- Use: floor of a cabinet's electrical bay, with a vacuum pump in the space below. It screens one from the other; it need not be airtight, and no unit stands on it.
- Datum: x from the cabinet's middle, y back from its front, z up from the floor, in mm.
- Front: a sheet-steel partition with its rear face at y 521.5.
- Rear: a 50 mm wide steel rail, y 700 to 750, with its top at z 350. A removable panel also stands on that rail, and its folded edges reach in to y 735.
- Sides: 50 mm posts with inner faces at x ±273.5.
- Above: the electrical plate starts at z 370.
- Cables: mains and earth wires pass at x -230 and the pump's cable at x 120, both about y 623, in rubber grommets made for a 25 mm hole in 1.5 mm sheet.
- Dry, warm air; 30 a year.

Only cables load this floor, so a flat sheet is enough. I laser cut it from DC01, weld it to the partition and the rear rail, and powder coat it with the cabinet. The grommets call for 1.5 mm. Between partition and rail the sheet spans only 178.5 mm, so I leave out folds.

It measures 546 × 203.5 mm. The width leaves 0.5 mm at each post, so it slides in from the rear without trimming. The front edge meets the partition. The rear edge ends at y 725, which gives a 25 mm lap on the rail for the weld and keeps 10 mm away from the panel's folded edges.

Two 25 mm holes lie midway between front and rear. They take the grommets at the cables' places.

Between the posts the sheet stops short of the cabinet's sides and leaves a slot about 50 mm wide at each. Air can pass there, which the brief allows.

The part in FreeCAD (millimetres):

```python
"""Shelf. The origin is the middle of its underside, which lies at x 0, y 623.25, z 350 in the cabinet; the axes point the same way."""

import FreeCAD as App
import Part
from FreeCAD import Vector

SHEET = 1.5
WIDTH, DEPTH = 650, 750
POST = 50
FRAME_X = WIDTH / 2 - SHEET
INNER_X = FRAME_X - POST
SPAN = 2 * INNER_X
PARTITION_Y = 520
SHELF_PORTS = (-230, 120)
PORT_D = 25
PANEL_DEEP = 15
TAB_T = 4

SHELF_Y = (PARTITION_Y + SHEET, DEPTH - PANEL_DEEP - TAB_T - 6)

w = SPAN - 1
h = SHELF_Y[1] - SHELF_Y[0]
shelf = Part.makeBox(w, h, SHEET, Vector(-w / 2, -h / 2, 0))
holes = [Part.makeCylinder(PORT_D / 2, SHEET, Vector(x, 0, 0)) for x in SHELF_PORTS]
shelf = shelf.cut(holes)

result = shelf
Part.show(result)
```
